This shaft carries a tractor's rear power take-off: 540 rpm, 456 N m continuous and 841 N m at peak. Measured forward from the gear case's joint face, its two ball bearings (45 × 85 × 19) fill −19 to 0 and 44 to 63 mm. A driven gear of 235 mm pitch diameter fills the 44 mm between them and must come off for repair. Oil seals with 45 mm lips run just outside both bearings, the rear one within 35 mm of the joint face. Behind them the shaft ends at −125 mm as an ISO 500 type 1 stub: 35 mm, six splines, with a locking groove 38 mm from the end. One hundred a year are needed.

Stress is highest in the stub, whose form the standard fixes. Its core is about 26.4 mm, so 841 N m gives 233 MPa. Tempered 42CrMo4 carries that, and the shaft is turned from bar.

- **Gear seat:** 21 teeth of module 2.5 run the full 44 mm, so the gear slides off. Their root, 46.3 mm, is larger than the 45 mm seats, so the cutter runs out freely at both ends. Their 57.5 mm crests are the shoulders for both bearings.
- **Bearing seats:** 45.01 mm, finished from 0.1 mm of stock, and continued under the seals.
- **Stub:** 34.8 mm, with a 4 mm radius at the step up to 45 mm. The grooves are milled with a 7.94 mm cutter and run out round, about 80 mm from the end.

The model, in CadQuery:

```python
"""PTO shaft."""

from math import acos, cos, degrees, pi, radians, sin, sqrt, tan
import cadquery as cq


def polar(radius, angle):
    return (radius * cos(radians(angle)), radius * sin(radians(angle)))


SIDES = (-1, 1)  # right, left
BULKHEAD_T = 25.4
PTO_SPLINE = (2.5, 21, 0)
CASE_ROOM_L = 44
BALL_BEARING = (45, 85, 19)
BULL_SEAT_D, BULL_HALF = BALL_BEARING[0] + 0.01, 47
CAP_T = 10
PTO_D, PTO_ROOT, PTO_TOOTH, PTO_STUB, PTO_END, PTO_CUTTER = 34.8, 12.5, 8.6, 76, -125, 7.938  # ISO 500 type 1
PTO_GROOVE = (29.4, PTO_END + 38, 6.8)  # ISO 500 locking groove: diameter, place, radius


def teeth(gear, tip=1.0, root=1.25):
    """An outline of 20 degree involute teeth, one of them on +x; tip and root are in modules."""
    module, count, shift = gear
    pitch_r = module * count / 2
    base_r, tip_r, root_r = pitch_r * cos(radians(20)), pitch_r + module * (shift + tip), pitch_r + module * (shift - root)

    def involute(r):
        return sqrt(max((r / base_r) ** 2 - 1, 0)) - acos(min(base_r / r, 1))

    def half(r):
        return degrees(module * (pi / 2 + 2 * shift * tan(radians(20))) / (2 * pitch_r) + involute(pitch_r) - involute(r))

    def spot(r, flank, tooth):
        return polar(r, 360 * tooth / count + flank * half(r))

    foot_r = max(base_r, root_r)
    middle_r = 0.55 * foot_r + 0.45 * tip_r
    sketch = cq.Workplane("XY").moveTo(*spot(root_r, -1, 0))
    for k in range(count):
        if k > 0:
            sketch = sketch.lineTo(*spot(root_r, -1, k))
        if foot_r > root_r:
            sketch = sketch.lineTo(*spot(foot_r, -1, k))
        sketch = (
            sketch.threePointArc(spot(middle_r, -1, k), spot(tip_r, -1, k))
            .lineTo(*spot(tip_r, 1, k))
            .threePointArc(spot(middle_r, 1, k), spot(foot_r, 1, k))
        )
        if foot_r > root_r:
            sketch = sketch.lineTo(*spot(root_r, 1, k))
    return sketch.close()


def tip_radius(gear):
    return gear[0] * (gear[1] / 2 + 1 + gear[2])


# The shaft runs in both bearings of its gear case.
crest, seat, start, end = tip_radius(PTO_SPLINE), BULL_SEAT_D / 2, -BULKHEAD_T - CAP_T, CASE_ROOM_L / 2 + BULL_HALF
shaft = (
    cq.Workplane("XZ")
    .moveTo(0, PTO_END)
    .lineTo(PTO_D / 2 - 2, PTO_END)
    .lineTo(PTO_D / 2, PTO_END + 2)
    .lineTo(PTO_D / 2, start - 4)
    .tangentArcPoint((4, 4), relative=True)
    .lineTo(seat - 1, start)
    .lineTo(seat, start + 1)
    .lineTo(seat, end - 1)
    .lineTo(seat - 1, end)
    .lineTo(0, end)
    .close()
    .revolve(360, (0, 0, 0), (0, 1, 0))
)

blank = cq.Workplane("XY").circle(crest).extrude(CASE_ROOM_L).edges("%CIRCLE").chamfer(0.5)
spline = teeth(PTO_SPLINE, tip=1.1).extrude(CASE_ROOM_L).intersect(blank)
shaft = shaft.union(spline)

groove_d, groove_z, groove_r = PTO_GROOVE
groove = (
    cq.Workplane("XZ")
    .moveTo(groove_d / 2 + groove_r, groove_z)
    .circle(groove_r)
    .revolve(360, (0, 0, 0), (0, 1, 0))
)
shaft = shaft.cut(groove)

cutter = (
    cq.Workplane("YZ", origin=(PTO_ROOT, 0, 0))
    .pushPoints([(way * (PTO_TOOTH + PTO_CUTTER) / 2, PTO_END) for way in SIDES])
    .slot2D(2 * PTO_STUB + PTO_CUTTER, PTO_CUTTER, 90)
    .extrude(PTO_D / 2)
)
for tooth in range(6):
    shaft = shaft.cut(cutter.rotate((0, 0, 0), (0, 0, 1), 60 * tooth))

result = shaft
```
